Two rows of angular contact balls carry a robot joint, and the distance between their outer rings sets the preload. One ring rests directly on its shoulder in the case. The other rests on this part, which makes up the measured difference.

Datum: the case's shoulder, z = 0.

- Case bore: 144.97 mm, but widened to 145.8 from z = 0 to 0.9.
- Bearing ring: 145 outside, 132 inside; its face belongs near z = 1.8, give or take the castings' and bearings' tolerances.
- Forty loose 6 mm pins on a 132 mm circle end just below z = 0 and must not come out.
- A disc's lobes sweep a radius of 65.5 close by.
- The part must centre itself when dropped in.
- Thrust: 5,700 N. Tilting moment: 1,666 N m. In grease.
- 12,000 a year, in a range of thicknesses.

The part is a flat ring whose thickness does the work. It is blanked from hard spring-steel strip, ground on the rim, and faced in steps of thickness from which the fitter chooses.

The nominal thickness is 1.8, twice the width of the relief in the bore. Half the rim therefore lies on the true seat. At 144.9 outside it drops in with 0.035 a side and cannot sag into the relief.

The 133 bore answers two neighbours. It stays 1 mm clear of the lobes' sweep, and it still covers the outer 2.5 mm of every pin's end, so the pins are held.

Pressure is low. Outside the pins, the ring bears on about π × (72.45² − 69²) = 1,530 mm², so the full thrust gives under 4 MPa. The tilting moment presses harder, and on one side. Even if this ring carried all of it, as in bending, the peak would be about 1,666,000 / (π × 70.7² × 3.45) = 31 MPa. Together that is under 35 MPa, which the spring steel and the case's ductile iron bear easily.

The model, in OpenSCAD:

```openscad
// Preload spacer.

$fn = 360;

// ground to suit the preload; it holds the pins' ends and clears the lobes' path by 1
thickness = 1.8;
od = 144.9;
bore = 133;

linear_extrude(height = thickness)
    difference() {
        circle(d = od);
        circle(d = bore);
    }
```
